This pin is the hinge between a fork and the centre block of a strut's universal joint, in a frame that holds broken bone. Measured from the joint's centre, the block reaches 3.55 mm each way and has a 3.98 mm bore that must grip the pin. The fork's ears run from 3.6 to 6 mm on each side, with 4.03 mm bores that turn on it. A second pin, 2 mm thick, crosses at the centre at right angles. It is held by the block alone and goes in last, when the crossing is hidden from view. The load is 650 N across the pin, dry, with steam and sweat; 6,000 are needed yearly.

The ears rub on this pin without oil, so it is stainless 420, turned, hardened and ground to 4 mm. That gives 0.02 mm of press in the block and 0.03 mm of play in the ears. Shear is low: 650 / (2 × 12.6) = 26 MPa.

At 11.4 mm long it ends 0.3 mm inside the ears' outer faces, so nothing stands out to catch. The cross hole is 2.3 mm, which keeps the 2 mm pin clear of it and leaves that pin's fit to the block. The hole weakens only the middle, which the block encloses.

Once pressed in, the hole can't be seen. A slot in one end, 1 mm wide and 0.6 mm deep, runs parallel to it, so a blade in the pressing tool lines the hole up.

The part in OpenSCAD (millimetres):

```openscad
// Main pin. Pressed into the block by a blade in its slot, which lines up the cross hole; the blade's shoulder stops on the ear.

$fn = 96;

MAIN_PIN_D = 4;
MAIN_PIN_L = 11.4;
MAIN_PIN_HOLE = 2.3;
MAIN_PIN_CHAMFER = 0.3;
BLADE_W = 1;
BLADE_DEPTH = 0.6;

// The outline as (radius, z), with its corners chamfered.
module half_section(d, l, chamfer) {
    r = d / 2;
    z = l / 2;
    polygon([
        [0, -z],
        [r - chamfer, -z],
        [r, -z + chamfer],
        [r, z - chamfer],
        [r - chamfer, z],
        [0, z]
    ]);
}

difference() {
    rotate_extrude()
        half_section(MAIN_PIN_D, MAIN_PIN_L, MAIN_PIN_CHAMFER);

    // cross hole
    rotate([0, 90, 0])
        cylinder(d = MAIN_PIN_HOLE, h = 2 * MAIN_PIN_D, center = true);

    // blade slot
    translate([0, 0, MAIN_PIN_L / 2])
        cube([2 * MAIN_PIN_D, BLADE_W, 2 * BLADE_DEPTH], center = true);
}
```
